Six keys on an outdoor generator's controller must work contacts on a circuit board and keep rain off it while the lid is up; 20,000 keypads a year are planned. From the centre of the lower left key, the others lie at 19, 38 and 68 mm to the right, with two more 17 and 34 mm above the last; each shows through an opening of 15.6 x 13.6 mm with 4.3 mm corners in a front that is 2 mm thick there and whose underside is 10.9 mm above the board. Light guides begin 9.9 mm above the centres of the three left keys, and a window's edge runs 9.2 mm above them in the last 1.5 mm under the front.

One skin of silicone makes all six keys, their springs and their seals, so water finds no gap beside a key. Silicone stays soft in frost and sun.

- **Keys:** 15.2 x 13.2, with 0.2 of play all round. As moulded they stand 1.5 proud and travel 1. The closed case squeezes the collars and so lowers the keys by about 0.3, which leaves 1.2 and 0.7; a pressed key still shows by 0.5.
- **Webs:** each key hangs on a sloping web, 0.8 thick measured upright, that folds under a finger and springs back.
- **Collars:** a wall round each key runs from board to front and is 0.4 too high, so the closed case squeezes it tight. Keys that lie 17 or 19 apart share a wall of 1.4.
- **Stems:** under each key a 5.4 mm stem ends 1 above the board, or 0.7 in the closed case, and a carbon pill on it closes the contact.
- **Mat:** 1.5 thick, it ties the keys together in an L that stays clear of the light guides.
- **Air:** in the mat's underside a groove, 2 wide and 0.3 deep, runs from the room under each key to the mat's edge: downward from the four keys of the lower row, to the right from the two above. Without it the skin shuts in 2 cm3 of air under each key. A press then squeezes it by 7%, which costs the finger some 1.5 N more, and heat or frost pushes or pulls the key. The grooves open inside the case, behind the seal between collar and front, so they let no rain in.

The walls have 1 to 2 degrees of draft, as the part is pressed and cured in a shut mould.

The part in build123d (millimetres):

```python
"""Keypad. One unbroken skin of silicone: each key stands on a thin sloping web in a collar, which seals between the board and the front.
The lower left key's centre is at x = -33, y = 152; the board's face lies at z = -2.4 and the front's underside at z = 8.5."""

from math import radians, sin, tan
from build123d import *

DRAFT = 1
CONTROLLER_H = 11
CONTROLLER_WALL = 2.5
KEYS = [(-33, 152), (-14, 152), (5, 152), (35, 152), (35, 169), (35, 186)]
KEY_SIZE, KEY_TRAVEL, KEY_WEB, MAT_T = (15.6, 13.6), 1, (1, 0.8), 1.5  # the web's rise and its thickness, measured upright
KEY_COLLAR, KEY_SQUEEZE = (1, 2.4), 0.4  # a collar round each key, from and to, which the front presses
KEY_VENT = (2, 0.3)  # width and depth of the grooves that let the air out from under the keys
CONTROLLER_IN = CONTROLLER_H - CONTROLLER_WALL
BOARD_Z = -4
BOARD_T = 1.6
X, Y, Z = Vector(1, 0, 0), Vector(0, 1, 0), Vector(0, 0, 1)
CUT = Mode.SUBTRACT


def way_of(frame, way):
    return [round(v, 6) for v in (frame * Pos(way)).position - frame.position]


FLOOR = Location()


def rounded(corners, radii, closed=True):
    """A wire through the corners, each rounded by its radius."""
    turns = []
    for i, (c, r) in enumerate(zip(corners, radii)):
        if not r:
            turns.append((c, None, c))
            continue
        u, v = (corners[i - 1] - c).normalized(), (corners[(i + 1) % len(corners)] - c).normalized()
        half = radians(u.get_angle(v)) / 2
        turns.append((c + u * (r / tan(half)), c + (u + v).normalized() * (r / sin(half) - r), c + v * (r / tan(half))))
    edges = []
    for i, (start, middle, end) in enumerate(turns):
        if middle is not None:
            edges.append(Edge.make_three_point_arc(start, middle, end))
        onward = turns[(i + 1) % len(turns)][0]
        if (closed or i + 1 < len(turns)) and (onward - end).length > 1e-6:
            edges.append(Edge.make_line(end, onward))
    return Wire(edges)


def outline(points, r=0):
    """A sketch through (u, v) or (u, v, radius)."""
    if sum(a[0] * b[1] - a[1] * b[0] for a, b in zip(points, [*points[1:], points[0]])) < 0:
        points = points[::-1]
    return Face(rounded([Vector(p[0], p[1]) for p in points], [p[2] if len(p) > 2 else r for p in points]))


def rect(u0, u1, v0, v1, r=0):
    return outline([(u0, v0), (u1, v0), (u1, v1), (u0, v1)], r)


def pad(at, wide, high, r=0):
    return rect(at[0] - wide / 2, at[0] + wide / 2, at[1] - high / 2, at[1] + high / 2, r)


def disc(d, at=(0, 0)):
    return Face(Wire.make_circle(d / 2, Plane(origin=(*at, 0))))


def level(axis, at):
    """The sketch plane across an axis: (y, z) across X, (x, z) across Y, (x, y) across Z."""
    return (Plane.YZ if axis is X else Plane.XZ if axis is Y else Plane.XY).offset(-at if axis is Y else at).location


def prism(sketch, axis, start, end, mode=Mode.ADD, taper=0, frame=FLOOR):
    """Extrudes a sketch, or several, along an axis."""
    way = Vector(way_of(frame, axis)).normalized() if frame is not FLOOR else axis
    way = way if end > start else -way
    faces = [frame * level(axis, start) * face for face in (sketch if isinstance(sketch, list) else [sketch])]
    faces = [face if face.normal_at().dot(way) > 0 else -face for face in faces]
    return extrude(faces, abs(end - start), taper=taper, mode=mode)


def blend(sections, axis, mode=Mode.ADD, frame=FLOOR):
    """Lofts straight from sketch to sketch; sections are (place on the axis, sketch)."""
    return loft([frame * level(axis, at) * sketch for at, sketch in sections], ruled=True, mode=mode)


def key_sketches(grown):
    return [pad(at, *[side + 2 * grown for side in KEY_SIZE], 4.3 + grown) for at in KEYS]


(inner, outer), (rise, web), low, top = KEY_COLLAR, KEY_WEB, BOARD_Z + BOARD_T, CONTROLLER_IN + KEY_SQUEEZE
foot, side = CONTROLLER_IN - 1, -0.2
root = foot - rise
with BuildPart() as keypad:
    prism(outline([(-47, 141), (49, 141), (49, 197), (23, 197), (23, 161.5), (-47, 161.5)], 2), Z, low, low + MAT_T)
    for collar in key_sketches(outer):
        prism(collar, Z, low + MAT_T, top, taper=DRAFT)
    prism(key_sketches(inner), Z, top, root, CUT, taper=DRAFT)
    prism(key_sketches(side + rise), Z, root, foot, taper=45)
    prism(key_sketches(side), Z, foot, CONTROLLER_H + 1, taper=2)
    for below, roof in zip(key_sketches(inner), key_sketches(side + rise)):
        blend([(low, below), (root - web, roof)], Z, CUT)
    prism(key_sketches(side + rise), Z, root - web, foot, CUT, taper=45)
    prism([disc(5.4, at) for at in KEYS], Z, foot, low + KEY_TRAVEL, taper=2)  # each ends in a carbon pill
    wide, deep = KEY_VENT
    vents = [rect(x - wide / 2, x + wide / 2, 140, y - 6) for x, y in KEYS[:4]]  # from the lower row to the mat's lower edge
    vents += [rect(x + 7, 50, y - wide / 2, y + wide / 2) for x, y in KEYS[4:]]  # from the two above to its right edge
    prism(vents, Z, low, low + deep, CUT, taper=DRAFT)

result = keypad.part
```
